The foot of a sweeping robot's front shell needs something firm behind its two lower screws. Distances run forward from the front edges of the tower's two side plates, and up from the deck.

- The side plates are 3 mm mild steel, upright, with outer faces 450 mm apart. Each has a 5.5 mm hole, 11 mm behind its edge and 49 mm up.
- The shell's M5 screws are 90 mm each side of the middle, 49 mm up. Its inner face there is 129.5 mm forward, and a 4 mm rubber washer lies against it.
- Toward the sides the shell curves back: its inner face is only about 100 mm forward at 210 mm from the middle.
- The bumper's top reaches 16 mm up.
- A 200 N push on the shell may fall on one screw.
- Quantity: 400 a year.

A strip that runs round the nose joins both side plates and stiffens the open front of the tower. It is 5 mm S235, 34 mm high, cut by laser and bent four times.

A plain U would run into the shell at its corners. The legs therefore slant in, from the plates to a straight front 300 mm wide, 106 mm ahead of the plates' edges. Standard 20 mm posts, screwed into two M5 threads there, reach the washers.

The ends lap the outer faces of the plates by 22 mm for welding. A pin through the 5.5 mm hole in each end and in the plate sets the ends' height and depth meanwhile. The strip can still tip about the two pins, so a 32 mm block, standing at the level of the deck, carries its front until it is welded.

Taken as a simple beam of 450 mm span, 200 N at one screw gives 18.9 N m, and 156 MPa on the 121 mm3 left beside its thread. The welded ends will bring that down.

CAD program (build123d, mm):

```python
"""Nose strap. x runs rearward, with the side plates' front edges at 205; y is 0 in the middle; z runs up, with the deck's top at 236."""

from math import radians, sin, tan
from build123d import *

X, Y, Z = Vector(1, 0, 0), Vector(0, 1, 0), Vector(0, 0, 1)
CLEAR = {3: 3.4, 4: 4.5, 5: 5.5, 6: 6.6, 8: 9}  # clearance holes, ISO 273 medium
WIDTH = 600


def tand(a):
    return tan(radians(a))


def sind(a):
    return sin(radians(a))


def shape(points):
    """A flat face through corners (u, v), or (u, v, radius) where the corner is round."""
    corners, ends, edges = [Vector(*p[:2]) for p in points], [], []
    for k, (p, given) in enumerate(zip(corners, points)):
        a, b = (corners[k - 1] - p).normalized(), (corners[(k + 1) % len(points)] - p).normalized()
        r, angle = given[2] if len(given) > 2 else 0, a.get_angle(b) / 2
        ends.append((p + a * (r / tand(angle)), p + b * (r / tand(angle))) if r > 0 else (p, p))
        if r > 0:
            edges.append(Edge.make_three_point_arc(ends[-1][0], p + (a + b).normalized() * (r / sind(angle) - r), ends[-1][1]))
    edges += [Edge.make_line(a[1], b[0]) for a, b in zip(ends, ends[1:] + ends[:1]) if (a[1] - b[0]).length > 1e-6]
    face = Face(Wire(edges))
    return face if face.normal_at().Z > 0 else -face


def disc(d, at=(0, 0)):
    return Face(Wire.make_circle(d / 2, Plane((*at, 0))))


def either(v):
    return -v, v


def bent(line, t, r=None):
    """The section of a bent sheet: one face runs along line, the metal lies to its left, and r is the inside radius."""
    points, r = [Vector(p) for p in line], r or t
    ways = [(b - a).normalized() for a, b in zip(points, points[1:])]
    near, far = [], []
    for p, a, b in zip(points, ways[:1] + ways, ways + ways[-1:]):
        turn = a.cross(b).Z
        q = p + Vector(-a.Y - b.Y, a.X + b.X) * (t / (1 + a.dot(b)))
        near.append((p.X, p.Y, 0 if abs(turn) < 1e-9 else r + t * (turn > 0)))
        far.append((q.X, q.Y, 0 if abs(turn) < 1e-9 else r + t * (turn < 0)))
    return shape(near + far[::-1])


def laid(face, axis, a):
    """A face drawn in (y, z), (x, z) or (x, y), laid square to X, Y or Z at a."""
    return (Plane.YZ.offset(a) if axis == X else Plane.XZ.offset(-a) if axis == Y else Plane.XY.offset(a)) * face


def pad(face, axis, a, b, mode=Mode.ADD):
    """Extrudes one sketch or several along an axis from a to b, in the part that is being built."""
    extrude([laid(f, axis, a) for f in (face if isinstance(face, list) else [face])], b - a, dir=axis, mode=mode)


def pocket(face, axis, a, b):
    pad(face, axis, a, b, Mode.SUBTRACT)


def holes(places, d, axis, a, b):
    """Holes along an axis. One of a screw's own diameter is tapped."""
    pocket([disc(d, p) for p in places], axis, a, b)


FOOT_SCREWS = (90, 285)
FRAME_Y = (222, 225)
BEAM = 5
TOWER_FRONT = 205
STRAP_X, STRAP_Z = 99, (268, 302)
STRAP_PIN = (216, 285)

y = FRAME_Y[1]
line = [(TOWER_FRONT + 22, -y), (168, -y), (STRAP_X + BEAM, -150), (STRAP_X + BEAM, 150), (168, y), (TOWER_FRONT + 22, y)]
with BuildPart() as strap:
    pad(bent(line, BEAM), Z, *STRAP_Z)
    holes([(u, FOOT_SCREWS[1]) for u in either(FOOT_SCREWS[0])], 5, X, STRAP_X, STRAP_X + BEAM)
    holes([STRAP_PIN], CLEAR[5], Y, -WIDTH, WIDTH)

result = strap.part
```
